Air in a prosthetic knee's damper escapes through a 1.2 mm orifice, and this needle sets how fast. Distances run outward along its axis from the orifice's edge. The housing has an M3 x 0.35 thread from 1.8 to 5.5 mm, then a smooth 5.6 mm bore that opens into a 6.4 mm mouth at 9.5 mm. A 1.5 mm cross pin at 9.95 mm, with its axis 3.1 mm off the needle's, must hold the needle in. The prosthetist turns it from outside with a hexagon key, from shut to three turns open. It must seal against 15 bar, keep its setting while walking and stand sweat. There are two in a knee, so 1,000 a year.

Fine setting comes from a slim taper on a fine thread. The tip grows from 0.9 mm at 8 degrees a side, so half a turn opens 0.09 mm² and three turns about 0.5 mm². At three turns the tip is level with the orifice's edge, so every part of the travel has an effect.

Behind the thread is a 5.5 mm head with a groove for a 4 x 1 mm O-ring. Groove and bore leave it 0.8 mm, a squeeze of a fifth, which seals and also holds the setting by friction.

A waist of 4.5 mm straddles the cross pin, and its inner shoulder meets the pin at three turns. When the taper shuts, the head is still 0.35 mm from the bore's floor. It lands one turn later, before a key can drive the taper through the seat. I turn it from 303 stainless, with a 2.5 mm hexagon socket.

The part in CadQuery (millimetres):

```python
"""Needle. z runs outward from its tip, which lies 1.07 mm inside the orifice's edge when the needle is shut."""

import math
import cadquery as cq

EDGE = 0.5
SMALL_EDGE = 0.3
BAND_D = 41
NEEDLE_THREAD = 3
NEEDLE_BORE = 5.6
NEEDLE_L, NEEDLE_TIP, NEEDLE_STEM, NEEDLE_TAPER, NEEDLE_HEAD = 12.8, 0.9, 1.6, 8, NEEDLE_BORE - 0.1
NEEDLE_THREAD_AT, NEEDLE_HEAD_AT, NEEDLE_GROOVE_AT, NEEDLE_RELIEF, NEEDLE_HEX, NEEDLE_HEX_DEPTH = 3.8, 6.9, 8.05, 1, 2.5, 2
NEEDLE_SEAL = (4, 1)
NEEDLE_GROOVE_W = 1.3
NEEDLE_WAIST = (4.5, 9.3, 12.2)


def revolved(points):
    """The solid from points (radius, z), revolved about z."""
    return cq.Workplane("XZ").polyline(points).close().revolve(360, (0, 0), (0, 1))


def point_of(d, angle=118):
    """Height of a drill's point."""
    return d / 2 / math.tan(math.radians(angle / 2))


def drilled(d, depth, angle=118):
    """What a drill takes out, from z = 0 down."""
    return revolved([(0, 0), (0, -depth - point_of(d, angle)), (d / 2, -depth), (d / 2, 0)])


def socket_pilot(flats, depth):
    """Size and depth of the hole that a hexagon socket is broached from."""
    return flats + 0.1, depth + 0.4


def hex_socket(flats, depth):
    """A broached socket with its pilot hole, from z = 0 down."""
    return (
        cq.Workplane("XY")
        .polygon(6, flats / math.cos(math.radians(30)))
        .extrude(-depth)
        .union(drilled(*socket_pilot(flats, depth), 140))
    )


def ends(radius, low, high, edge=EDGE):
    return [(radius - edge, low), (radius, low + edge), (radius, high - edge), (radius - edge, high)]


def groove(d, at, width):
    return d, at - width / 2, at + width / 2


def turned(profile, grooves=()):
    """A profile revolved about z, less its grooves."""
    piece = revolved([(0, profile[0][1]), *profile, (0, profile[-1][1])])
    for d, low, high in grooves:
        piece = piece.cut(cq.Workplane("XY", origin=(0, 0, low)).circle(BAND_D / 2).circle(d / 2).extrude(high - low))
    return piece


NEEDLE = [(NEEDLE_TIP / 2, 0), (NEEDLE_STEM / 2, (NEEDLE_STEM - NEEDLE_TIP) / 2 / math.tan(math.radians(NEEDLE_TAPER))), (NEEDLE_STEM / 2, NEEDLE_THREAD_AT - 0.7),
          (NEEDLE_THREAD / 2, NEEDLE_THREAD_AT), (NEEDLE_THREAD / 2, NEEDLE_HEAD_AT), (NEEDLE_HEAD / 2, NEEDLE_HEAD_AT),
          *ends(NEEDLE_HEAD / 2, 0, NEEDLE_L, SMALL_EDGE)[2:]]
NEEDLE_GROOVES = [(NEEDLE_THREAD - 0.5, NEEDLE_HEAD_AT - NEEDLE_RELIEF, NEEDLE_HEAD_AT), groove(NEEDLE_SEAL[0], NEEDLE_GROOVE_AT, NEEDLE_GROOVE_W), NEEDLE_WAIST]

result = turned(NEEDLE, NEEDLE_GROOVES).cut(hex_socket(NEEDLE_HEX, NEEDLE_HEX_DEPTH).translate((0, 0, NEEDLE_L)))
```
